The bell is the turning top of an outrunner motor. It joins the magnet ring, the shaft and the propeller, and must let cooling air through.

Heights are from the motor's foot:
- The magnet ring hangs from it: 85.6 mm bore, 88 mm outside, top at 28 mm, magnets up to 26 mm.
- The shaft's press seat, 12.04 mm, runs up to 33.5 mm. Above that its 15 mm head holds the bell down.
- The upper bearing's inner ring, 15.8 mm outside, ends at 24.5 mm and needs a face to bear on.
- Still parts below: coil ends to 29.5 mm, between radii of 30 and 39 mm; a bearing housing to 26 mm, inside a radius of 16 mm, with a 21 mm opening above the bearing.
- The propeller hub sits at 33.5 mm on two M4 screws, 13 mm either side of the axis.

Loads: 140 N lift, 5.5 N m, 4,400 rpm, with good balance. It gets rain and spray. We build 12,000 a year, six per drone.

A vented disc with a thick middle and a thin rim is a natural die casting: A380, painted. The surfaces that decide true running are cast with 0.5 mm of stock and turned. Spigot, nose and bore are cut in one chucking, so that ring and shaft share one axis.

The disc is 2.5 mm thick with its underside at 30.5 mm, 1 mm above the coils. Six slots 13 mm wide let air out over the coils and leave spokes about 9 mm wide between them. Torque runs from the ring through these spokes to the hub's screws and doesn't load the press fit.

The boss reaches down to 26.7 mm, which gives the M4 threads nearly 7 mm and clears the housing by 0.7 mm. Inside it a narrower nose goes on to 24.5 mm and meets only the bearing's inner ring. The 12 mm bore grips 0.04 mm tight.

At the rim a short spigot of 85.56 mm centres the magnet ring, which is bonded against a shoulder.

The model, in CadQuery:

```python
"""Motor bell."""

import math

import cadquery as cq

CAST_STOCK, CAST_BLEND = 0.5, 1  # left for the lathe; inside corners
MOTOR_D, MOTOR_TOP = 88, 33.5
RING_TOP = 28
PILOT_HIGH = 1.5
STATOR_Z = 8
STATOR_HIGH = 18
RING_BORE = 85.6
BEARING_BORE, BEARING_D, BEARING_WIDE = 12, 24, 6  # 6901-2RS
BEARING_INNER_D = 15.8
SPACER_LONG = 11
BELL_WALL, BELL_BOSS_D = 2.5, 34
BELL_VENTS, BELL_VENT_R, BELL_VENT_WIDE, BELL_VENT_ARC = 6, 29, 13, 16
STATOR_TOP = STATOR_Z + STATOR_HIGH
BELL_UNDER = MOTOR_TOP - 0.5 - BELL_WALL
UPPER_BEARING_Z = PILOT_HIGH + BEARING_WIDE + SPACER_LONG
BEARING_TOP = UPPER_BEARING_Z + BEARING_WIDE
HUB_SCREW_Y = 13


def turned(points):
    """A closed polygon of (radius, z) points, revolved about Z."""
    return cq.Workplane("XZ").polyline(points).close().revolve(360, (0, 0, 0), (0, 1, 0))


def bell_vent():
    """The cutter for one vent, an arched slot centred on +X."""
    half = math.radians(BELL_VENT_ARC / 2)
    c, s = math.cos(half), math.sin(half)
    end = BELL_VENT_WIDE / 2
    inner, outer = BELL_VENT_R - end, BELL_VENT_R + end
    tip_x, tip_y = BELL_VENT_R * c - end * s, BELL_VENT_R * s + end * c
    return (
        cq.Workplane("XY", origin=(0, 0, MOTOR_TOP))
        .moveTo(outer * c, -outer * s)
        .threePointArc((outer, 0), (outer * c, outer * s))
        .threePointArc((tip_x, tip_y), (inner * c, inner * s))
        .threePointArc((inner, 0), (inner * c, -inner * s))
        .threePointArc((tip_x, -tip_y), (outer * c, -outer * s))
        .close()
        .extrude(BELL_UNDER - MOTOR_TOP, taper=5)
    )


def motor_bell_casting():
    """With stock on the hub's face, the spigot, the nose and in the bore."""
    r, under = MOTOR_D / 2, BELL_UNDER
    spigot, boss = RING_BORE / 2 + CAST_STOCK, STATOR_TOP + 0.7
    blended = [spigot - 2.8, BELL_BOSS_D / 2 + 0.3, BEARING_INNER_D / 2]
    bell = (
        turned([
            (BEARING_BORE / 2 - 1, MOTOR_TOP + CAST_STOCK),
            (BELL_BOSS_D / 2 + 2, MOTOR_TOP + CAST_STOCK),
            (BELL_BOSS_D / 2 + 3, MOTOR_TOP - 0.5),
            (r - 2.2, MOTOR_TOP - 0.5),
            (r - 0.2, MOTOR_TOP - 2.5),
            (r, RING_TOP - CAST_STOCK),
            (spigot, RING_TOP - CAST_STOCK),
            (spigot - 0.1, STATOR_TOP + 0.2),
            (spigot - 2.4, STATOR_TOP + 0.2),
            (spigot - 2.8, under),
            (BELL_BOSS_D / 2 + 0.3, under),
            (BELL_BOSS_D / 2, boss),
            (BEARING_INNER_D / 2, boss),
            (BEARING_INNER_D / 2 - 0.15, BEARING_TOP - CAST_STOCK),
            (BEARING_BORE / 2 - 0.5, BEARING_TOP - CAST_STOCK),
        ])
        .edges("%CIRCLE")
        .filter(lambda e: any(abs(e.radius() - radius) < 0.01 for radius in blended))
        .fillet(CAST_BLEND)
    )
    vent = bell_vent()
    for k in range(BELL_VENTS):
        bell = bell.cut(vent.rotate((0, 0, 0), (0, 0, 1), 360 * (k + 0.5) / BELL_VENTS))
    return bell


BELL_BORE = [(BEARING_BORE / 2 + 0.3, BEARING_TOP), (BEARING_BORE / 2, BEARING_TOP + 0.3), (BEARING_BORE / 2, MOTOR_TOP + 1)]
BELL_SPIGOT = [
    (RING_BORE / 2 - 0.42, STATOR_TOP + 0.2),
    (RING_BORE / 2 - 0.02, STATOR_TOP + 0.6),
    (RING_BORE / 2 - 0.02, RING_TOP),
    (MOTOR_D / 2 + 1, RING_TOP),
]
HUB_SCREWS = [(0, -HUB_SCREW_Y), (0, HUB_SCREW_Y)]

# with its magnet ring and shaft it is balanced to G6.3, by dabs of balancing compound under its rim
result = (
    motor_bell_casting()
    .cut(turned([
        *BELL_BORE, (0, MOTOR_TOP + 1), (0, BEARING_TOP - 1), (BEARING_D / 2, BEARING_TOP - 1),
        (BEARING_D / 2, BEARING_TOP),
    ]))
    .cut(turned([*BELL_SPIGOT, (BELL_SPIGOT[-1][0], BELL_SPIGOT[0][1])]))
    .cut(cq.Workplane("XY", origin=(0, 0, MOTOR_TOP)).circle(MOTOR_D / 2).extrude(1))
    .cut(
        cq.Workplane("XY", origin=(0, 0, MOTOR_TOP))
        .pushPoints(HUB_SCREWS)
        .circle(4 / 2)
        .extrude(STATOR_TOP - MOTOR_TOP)
    )
)
```
